Design the part that holds a 5 g nano camera in a racing quadcopter's nose and lets the pilot set its upward tilt between 15 and 50 degrees; it must keep that angle through vibration and knocks. The datum is the tilt axis. Two cheeks stand 19.6 mm apart, and an M2 × 5 screw with a nylon thread-lock patch passes 2.9 mm of each on the axis. The camera is 14 mm wide with an M2 hole in each side, which must lie 5.8 mm behind and 2.6 mm above the axis for the lens to clear its window, and its cable leaves at the rear. A plate edge 10.1 mm behind and 7.6 mm below the axis, its upper corner rounded to 1 mm, ends the travel at 15 degrees; the chin's inner faces, slanted 30 degrees each way and 5.5 mm ahead of the axis at 7.3 mm to each side, end it at 50. We make 5,000 a year.

Friction can hold a camera this light at any angle, so the tilt screws serve as both pivot and clamp. The cradle is a PA6 moulding with two ears, a floor and a low back.

Only a 4.8 mm boss on each ear, 0.3 mm proud, touches the cheek, so the clamping acts at the axis and the rest swings free. Each ear is about 2.6 mm thick there, enough for a 2.5 mm brass insert that stands repeated adjustment. The camera's own screws sit in 4 mm counterbores, so their heads do not rub on the cheeks.

Ribs on the floor support the body, and a 5 mm notch in the back passes the cable. The ears' front corners are cut to lie flat on the slanted chin at 50 degrees. Slides form the ears' outline and holes.

The part in CadQuery (millimetres):

```python
"""Camera cradle. About its pivot; the camera looks along -Y."""

import math
import cadquery as cq

ARM_T = 5.5
MIDDLE_T = 2.5
SKID_H = 8
Z_ARM = SKID_H
Z_MIDDLE = Z_ARM + ARM_T
Z_BAY = Z_MIDDLE + MIDDLE_T
M2_CLEAR = 2.2
PLAY = 0.2  # round mouldings
CORE_DRAFT = 0.7
CHIN_INSIDE = ((7.3, -47.5), 30)
PIVOT_Y, PIVOT_Z = -42, 23.6
TILT_MAX = 50
CAGE_INSIDE = 19.6  # between the thick cheeks, which the tilt screws draw onto the cradle
CAMERA_W = 14.3  # takes a 14 mm nano camera with a lens of 12 mm at most
CAMERA_Y, CAMERA_LIFT = 5.8, 2.6  # its M2 side holes, behind and above the pivot so that its lens clears the chin
SIDE_SINK_D, SIDE_SINK_DEPTH, SIDE_LOBE_R = 4, 1.3, 3.1  # for the two screws that come with the camera
CRADLE_T, CRADLE_FRONT, CRADLE_BACK, CRADLE_BACK_H = 1.3, 1.5, 12, 8  # thickness of the back, and of the floor with its cross ribs; the floor's front; the back's rear face and height
EAR_R, EAR_BOSS_D, EAR_BOSS_H = 2.8, 4.8, 0.3
EAR_INSERT_D = 3
RIB_X, RIB_W, RIB_H, CROSS_RIBS_Y = 3.9, 0.9, 0.4, (2.1, 3.9, 6)
CABLE_NOTCH = (5, 3)


def lean(angle):
    return math.tan(math.radians(angle))


def tangent(a, ra, b, rb):
    """The ends of the line that touches two circles on their right, going from a to b."""
    dx, dy = b[0] - a[0], b[1] - a[1]
    t = math.atan2(dy, dx) - math.acos((ra - rb) / math.hypot(dx, dy))
    return [(x + r * math.cos(t), y + r * math.sin(t)) for (x, y), r in ((a, ra), (b, rb))]


def tilted(angle):
    """Where the cradle stands when the camera looks up by angle."""
    return cq.Location((0, PIVOT_Y, PIVOT_Z), (1, 0, 0), -angle)


def chin_inside():
    """The inner face of the chin's right half, facing forward."""
    (x, y), slant = CHIN_INSIDE
    c, s = math.cos(math.radians(slant)), math.sin(math.radians(slant))
    return cq.Plane((x, y, Z_BAY), (c, s, 0), (s, -c, lean(CORE_DRAFT)))


def cradle_pins():
    """The holes in the cradle's ears: for the inserts, and counterbored for the camera's own screws."""
    holes = (
        cq.Workplane("YZ")
        .circle(EAR_INSERT_D / 2)
        .moveTo(CAMERA_Y, CAMERA_LIFT)
        .circle(M2_CLEAR / 2)
        .extrude(CAGE_INSIDE / 2, both=True)
    )
    sink = (
        cq.Workplane("YZ", origin=(CAGE_INSIDE / 2, CAMERA_Y, CAMERA_LIFT))
        .circle(SIDE_SINK_D / 2)
        .extrude(-(EAR_BOSS_H + SIDE_SINK_DEPTH))
    )
    return holes.union(sink).union(sink.mirror("YZ"))


def camera_room():
    """Between the cradle's ears: over its floor, and right through ahead of it."""
    under = -CAMERA_W / 2 - CRADLE_T
    width, length, height = CAMERA_W - PLAY, 2 * CRADLE_BACK, CAMERA_W + CAMERA_LIFT
    spread = 2 * height * lean(CORE_DRAFT)
    room = (
        cq.Workplane("XY", origin=(0, CRADLE_BACK - CRADLE_T - length / 2, under))
        .rect(width, length)
        .workplane(offset=height)
        .rect(width + spread, length + spread)
        .loft(ruled=True)
    )
    return room.cut(
        cq.Workplane("XY", origin=(0, CRADLE_FRONT, under))
        .box(2 * CAMERA_W, CRADLE_BACK, CRADLE_T - RIB_H, centered=(True, False, False))
    )


under, half = -CAMERA_W / 2 - CRADLE_T, CAGE_INSIDE / 2 - EAR_BOSS_H
floor = under + CRADLE_T - RIB_H
sill = under + CRADLE_BACK_H - CABLE_NOTCH[1]

pivot, side = (0, 0), (CAMERA_Y, CAMERA_LIFT)
front = (CRADLE_FRONT, under)
back_top = (CRADLE_BACK - CRADLE_BACK_H * lean(1), under + CRADLE_BACK_H)
_, lobe_start = tangent(back_top, 0, side, SIDE_LOBE_R)
lobe_end, ear_start = tangent(side, SIDE_LOBE_R, pivot, EAR_R)
ear_end, _ = tangent(pivot, EAR_R, front, 0)

cradle = (
    cq.Workplane("YZ")
    .moveTo(*front)
    .lineTo(CRADLE_BACK, under)
    .lineTo(*back_top)
    .lineTo(*lobe_start)
    .threePointArc((CAMERA_Y, CAMERA_LIFT + SIDE_LOBE_R), lobe_end)
    .lineTo(*ear_start)
    .threePointArc((-EAR_R, 0), ear_end)
    .close()
    .extrude(half, both=True)
)
cradle = cradle.union(cq.Workplane("YZ").circle(EAR_BOSS_D / 2).extrude(CAGE_INSIDE / 2, both=True))
cradle = cradle.cut(camera_room())

notch = (
    cq.Workplane("XZ", origin=(0, CRADLE_BACK, 0))
    .polyline([
        (CABLE_NOTCH[0] / 2, sill),
        (CABLE_NOTCH[0] / 2 + PLAY, CAMERA_LIFT + SIDE_LOBE_R),
        (-CABLE_NOTCH[0] / 2 - PLAY, CAMERA_LIFT + SIDE_LOBE_R),
        (-CABLE_NOTCH[0] / 2, sill),
    ])
    .close()
    .extrude(2 * CRADLE_T)
)
cradle = cradle.cut(notch)

rib_l = CRADLE_BACK - CRADLE_FRONT - PLAY
ribs = (
    cq.Workplane("XY", origin=(0, 0, floor))
    .pushPoints([(x, CRADLE_FRONT + rib_l / 2) for x in (RIB_X, -RIB_X)])
    .rect(RIB_W, rib_l)
    .extrude(RIB_H + CAMERA_LIFT)
)
cross_ribs = (
    cq.Workplane("XY", origin=(0, 0, floor))
    .pushPoints([(0, y) for y in CROSS_RIBS_Y])
    .rect(CAMERA_W + 1, RIB_W)
    .extrude(RIB_H)
    .cut(
        cq.Workplane("XY", origin=(0, CROSS_RIBS_Y[-1], floor))
        .rect(CABLE_NOTCH[0], 2 * RIB_W)
        .extrude(RIB_H)
    )
)
cradle = cradle.union(ribs).union(cross_ribs).cut(cradle_pins())

# The ears' front corners lie flat on the chin at the high stop
chin = (
    cq.Workplane(cq.Plane(tilted(TILT_MAX).inverse * chin_inside().location))
    .rect(3 * CAGE_INSIDE, 3 * CAGE_INSIDE)
    .extrude(2 * CAGE_INSIDE)
)
cradle = cradle.cut(chin).cut(chin.mirror("YZ"))

result = cradle
```
